- Keeps three motor wires, 0.85 mm each, against the underside of a drone's arm and out of the propeller. It comes off by hand to change a motor.
- Datum: arm underside z = 0; x runs outward along the arm from the drone's centre.
- Arm: 4.53 mm wide, 2 mm thick, give or take 0.2. Its upper edges have rebates 0.45 mm wide and 1.1 mm deep, at full width from x = 32.4 to 35.2. Nothing may stand above the arm.
- Motor bell: begins at x = 36.2 and spins.
- Inner end: a notch in the housing wall, x = 14.4 to 18.3, 9.2 mm wide, with its floor at z = −1.7. The wall is 1.1 mm thick, so this floor runs only from x = 15.6 to 16.7. It can carry the guide. A window in the wall cuts this floor short on one side: on the front arms it ends about 2.2 mm past the arm's middle, on the rear arms about 1.1 mm before it.
- Vibration and propeller wash.
- 60,000 a year.

Repeated clipping decides the material and the thickness of the hooks. Each hook is 0.4 mm thick and bends 0.34 mm over a free length of 2.45 mm: 1.5 x 0.4 x 0.34 / 2.45² = 3.4% strain. Moist PA6 takes about 6% once, but only some 3.6% again and again; PC would craze. Hooks of 0.65 mm would be too thick: they would reach 1.5 x 0.65 x 0.34 / 2.45² = 5.5% each time.

The guide is a moulded channel with a way of 2.8 x 1 mm, so the three wires lie side by side. Its floor is 0.6 mm and its sides are 0.7 mm.

Two hooks at the outer end clip round the arm. Their barbs drop into the rebates, and their tips end at z = 1.8, flush with the top of an arm that is 0.2 mm thin. Tips at z = 2 would suit a 2 mm arm, but would stand 0.2 mm above the thin one, where nothing may stand. The barbs have 0.25 mm over the rebate's floor, so they still catch on an arm that is 0.2 mm thick over size.

The inner end widens to a 7.2 mm foot that rests in the wall's notch, so a single pair of hooks is enough. The outer end stops 1 mm short of the bell.

One slide forms the inside of the hooks.

CAD program (CadQuery, mm):

```python
"""Wire guide. A channel that keeps three motor wires against the strut, and clips off to change a motor. Its lips lie on z = 0."""

import math
import cadquery as cq

FAR = 80  # past the end of any piece
PLATE_T = 2
FORK_X = 9.2  # half the gap in the plate's front end
DECK = [(4.15, -50.1), (6.5, -47.75), (6.5, -45.9), (28.6, -33.8), (29.9, -26.7), (13.4, -10.2), (22, -4.7), (29.9, -3.6), (29.9, 3.6), (22, 4.7),
        (13.4, 10.2), (29.9, 26.7), (28.6, 34.1), (12.3, 42.3), (12.3, 52), (FORK_X, 52), (FORK_X, 39.8), (6.9, 39.8), (6.9, 41.5)]
REAR_WINDOW = [(11.7, -14.9), (5.5, -21), (7.3, -42.3), (25.5, -32.3), (26, -29.2)]
GUIDE_FROM, GUIDE_TO = 15.6, 35.2  # from its sill in the cage's wall to 1 short of a 14.5 motor bell
GUIDE_FOOT = (1.5, 7.2)  # length and width of its inner end, under the deck: it stays on the sill through all the play of the hooks
GUIDE_W, GUIDE_H, GUIDE_FLOOR = 4.2, 1.6, 0.6
GUIDE_BAND, GUIDE_BAND_H = 31.5, 1.9
WIRE_WAY = (2.8, 1)  # three 28 AWG motor wires of 0.85 are laid in side by side, plug and all, before the guide is clipped on
STRUT_W = (REAR_WINDOW[0][0] + REAR_WINDOW[0][1] - DECK[5][0] - DECK[5][1]) / -math.sqrt(2)
HOOK_L, HOOK_T, HOOK_GAP, BARB, BARB_LAND = 2.8, 0.4, 0.06, 0.4, 0.2  # two hooks at the band clip round the strut, thin enough to do so again and again
HOOK_TOP = 1.8  # flush with the top of a sheet that is 0.2 under its thickness
REBATE_DEPTH = 1.1
BARB_ROOM = 0.25  # over the rebate's floor: the barbs catch on a sheet that is 0.2 over its thickness


def whole(half):
    """An outline from its right half."""
    return [*half, *[(-x, y) for x, y in reversed(half)]]


def span(half_width, rear, front):
    return whole([(half_width, rear), (half_width, front)])


def hook_room():
    """The section inside the wire guide's two hooks."""
    arm, under = STRUT_W / 2 + HOOK_GAP, PLATE_T - REBATE_DEPTH + BARB_ROOM
    return whole([(arm, GUIDE_FLOOR - GUIDE_BAND_H), (arm, under), (arm - BARB, under), (arm - BARB, under + BARB_LAND), (arm, HOOK_TOP)])


hooks_from = GUIDE_TO - HOOK_L
guide = (
    cq.Workplane("XY")
    .center((GUIDE_FROM + hooks_from) / 2, 0)
    .rect(hooks_from - GUIDE_FROM, GUIDE_W)
    .extrude(-GUIDE_H)
)
band = (
    cq.Workplane("XY")
    .center((GUIDE_BAND + hooks_from) / 2, 0)
    .rect(hooks_from - GUIDE_BAND, GUIDE_W)
    .extrude(-GUIDE_BAND_H)
)
foot = (
    cq.Workplane("XY")
    .center(GUIDE_FROM + GUIDE_FOOT[0] / 2, 0)
    .rect(*GUIDE_FOOT)
    .extrude(-GUIDE_H)
)
wire_way = cq.Workplane("XY").rect(2 * FAR, WIRE_WAY[0]).extrude(-WIRE_WAY[1])

hook_plane = cq.Workplane("YZ", origin=(hooks_from, 0, 0))
hooks = (
    hook_plane
    .polyline(span(STRUT_W / 2 + HOOK_GAP + HOOK_T, -GUIDE_BAND_H, HOOK_TOP))
    .close()
    .extrude(HOOK_L)
    .cut(cq.Workplane("YZ", origin=(hooks_from, 0, 0)).polyline(hook_room()).close().extrude(HOOK_L))
)

result = guide.union(band).union(foot).cut(wire_way).union(hooks)
```
